A pallet conveyor has three parallel lanes. This part is the frame of one outer lane, on the drive side; 40 a year. X runs from the drive shaft's axis, Y outward from the lane's middle, Z up from the floor.

- Nineteen rollers Ø64 at Z 80, every 120 mm from X 120. Spindles are 122 mm long with M8 threads in both ends. The last needs 10 mm of adjustment for a chain.
- Shaft Ø25 at X 0, Z 80: a bearing on the inner side with two M8, 75 mm apart in X; a gearmotor outside with four M8 on Ø70.
- Pallet: underside at Z 112, edge at Y 50, to be guided by a 6 mm wear strip at Z 147 on five M6 screws, every 540 mm from X 60.
- M18 sensors at X 815 and 915, Z 122.
- Ten Ø16 posts at Y 25, every 240 mm from X 60, carry a deck.
- M4 earth screw in the outer wall at X 330, Z 30.
- Load 1,800 N, on a concrete floor.

Every roller needs two supports in line, so I fold one 4 mm S235 sheet into a channel, 122 mm wide inside and 2,400 mm long. The laser cuts the holes for both walls in the flat sheet, which keeps the axles' pitch without drilling jigs.

The inner wall is 106 mm high, 6 mm below the rollers' tops, so the pallet passes over it. The outer wall rises to 165 mm and serves as the guide. With the wear strip on, its face is at Y 55 and leaves the pallet 5 mm. A 25 mm lip folded outward stiffens that tall edge.

The last axle gets 10 mm slots for the chain. The load spreads over about eleven rollers, some 80 N at each hole. Three Ø14 holes in the floor take anchors, in bays without a deck post. The posts' holes are Ø16.4, so that they drop in for welding.

The part in CadQuery (millimetres):

```python
"""Far channel. X = 0 is the lane's middle, 1140 from the drive shaft's axis; Y and Z are as in the brief."""

import cadquery as cq

CLEAR = {3: 3.4, 4: 4.5, 5: 5.5, 6: 6.6, 8: 9, 10: 11, 12: 13.5}
WELD_GAP = 0.4  # on the diameter, for a piece that is welded into a cut hole
SMALL_UNIT = (25, 60, 75, 25.5, 8, 10, 10)
LANE_W, LANE_T, LANE_H, GUIDE_H, GUIDE_LIP, LANE_END = 130, 4, 106, 165, 25, 60
WHEELS = 20
WHEEL_PITCH = 120
WHEEL_Z = 80
LANE_L = (WHEELS - 1) * WHEEL_PITCH + 2 * LANE_END
LANE_IN = LANE_W - 2 * LANE_T
DECK_HOLES = 25
LANE_ANCHORS = (-960, 240, 960)  # from a lane's middle, in bays without a post
DECK_POST_D = 16
TAKE_UP = 10
SENSOR_Z, SENSOR, LINE_EARTH = 122, (18, 42, 50), (330, 30)  # in the far guide: diameter, thread, length
STRIP_Z = 147
STRIP_PITCH = 540
LIP_NOTCH = (8, 12)
LINE_SHAFT = 25
GEARMOTOR_PCD = 70
PALLET, PALLET_X = (1400, 800, 120), 1075
PALLET_STOP, CREEP = 540, 100


def far(y):
    """Faces -Y; its second axis is +Z."""
    return cq.Workplane("XZ", origin=(0, y, 0))


WHEEL_XS = [WHEEL_PITCH * k for k in range(WHEELS)]
LANE_MID = WHEEL_XS[-1] / 2
CHAIN_POSTS = [(x + WHEEL_PITCH / 2 - LANE_MID, DECK_HOLES) for x in WHEEL_XS[:-1:2]]
SENSOR_XS = [PALLET_X - PALLET[0] / 2 + travel for travel in (PALLET_STOP - CREEP, PALLET_STOP)]
STRIP_SCREWS = [STRIP_PITCH * k for k in range(-2, 3)]

bend, shaft = 2 * LANE_T, -LANE_MID
outside, inside = LANE_W / 2, LANE_IN / 2
flat = outside - bend

# The folded sheet, seen along the lane
part = (
    cq.Workplane("YZ")
    .moveTo(-outside, LANE_H)
    .lineTo(-outside, bend)
    .tangentArcPoint((-flat, 0), relative=False)
    .lineTo(flat, 0)
    .tangentArcPoint((outside, bend), relative=False)
    .lineTo(outside, GUIDE_H - bend)
    .tangentArcPoint((outside + LANE_T, GUIDE_H - LANE_T), relative=False)
    .lineTo(outside + GUIDE_LIP, GUIDE_H - LANE_T)
    .lineTo(outside + GUIDE_LIP, GUIDE_H)
    .lineTo(outside + LANE_T, GUIDE_H)
    .tangentArcPoint((inside, GUIDE_H - bend), relative=False)
    .lineTo(inside, bend)
    .tangentArcPoint((flat, LANE_T), relative=False)
    .lineTo(-flat, LANE_T)
    .tangentArcPoint((-inside, bend), relative=False)
    .lineTo(-inside, LANE_H)
    .close()
    .extrude(LANE_L / 2, both=True)
)

# Anchors and deck posts in the floor
part = (
    part.copyWorkplane(cq.Workplane("XY", origin=(0, 0, LANE_T)))
    .pushPoints([(x, 0) for x in LANE_ANCHORS])
    .circle(14 / 2)
    .cutBlind(-LANE_T)
    .copyWorkplane(cq.Workplane("XY", origin=(0, 0, LANE_T)))
    .pushPoints(CHAIN_POSTS)
    .circle((DECK_POST_D + WELD_GAP) / 2)
    .cutBlind(-LANE_T)
)

# Wheels, line shaft and take-up slot in both walls
for y in (-outside, inside):
    part = (
        part.copyWorkplane(far(y))
        .pushPoints([(x - LANE_MID, WHEEL_Z) for x in WHEEL_XS[1:-1]])
        .circle(CLEAR[8] / 2)
        .cutBlind(-LANE_T)
        .copyWorkplane(far(y))
        .pushPoints([(shaft, WHEEL_Z)])
        .circle((LINE_SHAFT + 3) / 2)
        .cutBlind(-LANE_T)
        .copyWorkplane(far(y))
        .pushPoints([(LANE_MID + TAKE_UP / 2, WHEEL_Z)])
        .slot2D(TAKE_UP + CLEAR[8], CLEAR[8])
        .cutBlind(-LANE_T)
    )

# Bearing unit on the low wall
part = (
    part.copyWorkplane(far(-outside))
    .pushPoints([(shaft + s * SMALL_UNIT[2] / 2, WHEEL_Z) for s in (-1, 1)])
    .circle(CLEAR[8] / 2)
    .cutBlind(-LANE_T)
)

# Strip screws, gearmotor, sensors and earth in the guide
part = (
    part.copyWorkplane(far(inside))
    .pushPoints([(x, STRIP_Z) for x in STRIP_SCREWS])
    .circle(6 / 2)
    .cutBlind(-LANE_T)
    .copyWorkplane(far(inside))
    .center(shaft, WHEEL_Z)
    .polarArray(GEARMOTOR_PCD / 2, 45, 360, 4)
    .circle(CLEAR[8] / 2)
    .cutBlind(-LANE_T)
    .copyWorkplane(far(inside))
    .pushPoints([(x - LANE_MID, SENSOR_Z) for x in SENSOR_XS])
    .circle(SENSOR[0] / 2)
    .cutBlind(-LANE_T)
    .copyWorkplane(far(inside))
    .pushPoints([(LINE_EARTH[0] - LANE_MID, LINE_EARTH[1])])
    .circle(4 / 2)
    .cutBlind(-LANE_T)
)

# Notches in the lip, over the strip screws
notches = (
    cq.Workplane("XY", origin=(0, outside + GUIDE_LIP, GUIDE_H))
    .pushPoints([(x, 0) for x in STRIP_SCREWS])
    .rect(*LIP_NOTCH)
    .extrude(-LANE_T)
    .edges("|Z")
    .fillet(2)
)

result = part.cut(notches)
```
